Between a turning eye and the riveted head that holds it on a hook's shank, a separate ring has to spread the pull of 355 N and give the eye a smooth face to run on.

From the step on which it rests, a tenon of 3.8 mm diameter rises through it; the step's outside diameter is 5.3 mm. The eye's seat on the step's side is 11 mm across with a 5.8 mm hole. On the other side a head of 6.8 mm diameter is formed against it with up to 6 kN, while the step backs it; the seat keeps 0.5 mm of end play. It is used outdoors; 300,000 are made a year.

A flat disc does the job, blanked and pierced in one stroke from S355 strip, which is hard enough to rivet against, and zinc-plated once it is riveted in place.

The 3.9 mm hole fits closely on the tenon, so little of the head's metal can flow into it, and the disc still rests on the 5.3 mm step. The outside diameter of 10.6 mm overlaps the seat's hole by 2.4 mm a side and is a little smaller than the seat.

Thickness is 1.52 mm. If the whole pull sat 5 mm from the axis, it would bend the disc over the head's edge at 3.4 mm: 355 x 1.6 / 21.4 = 27 Nmm per mm of edge, or about 70 MPa. The rim, 3.35 mm wide, is over twice the thickness, which suits a compound die.

The model, in OpenSCAD:

```openscad
// Washer.

$fn = 96;

washer_d = 10.6;
washer_t = 1.52;
washer_hole = 3.9;

linear_extrude(washer_t)
    difference() {
        circle(d = washer_d);
        circle(d = washer_hole);
    }
```
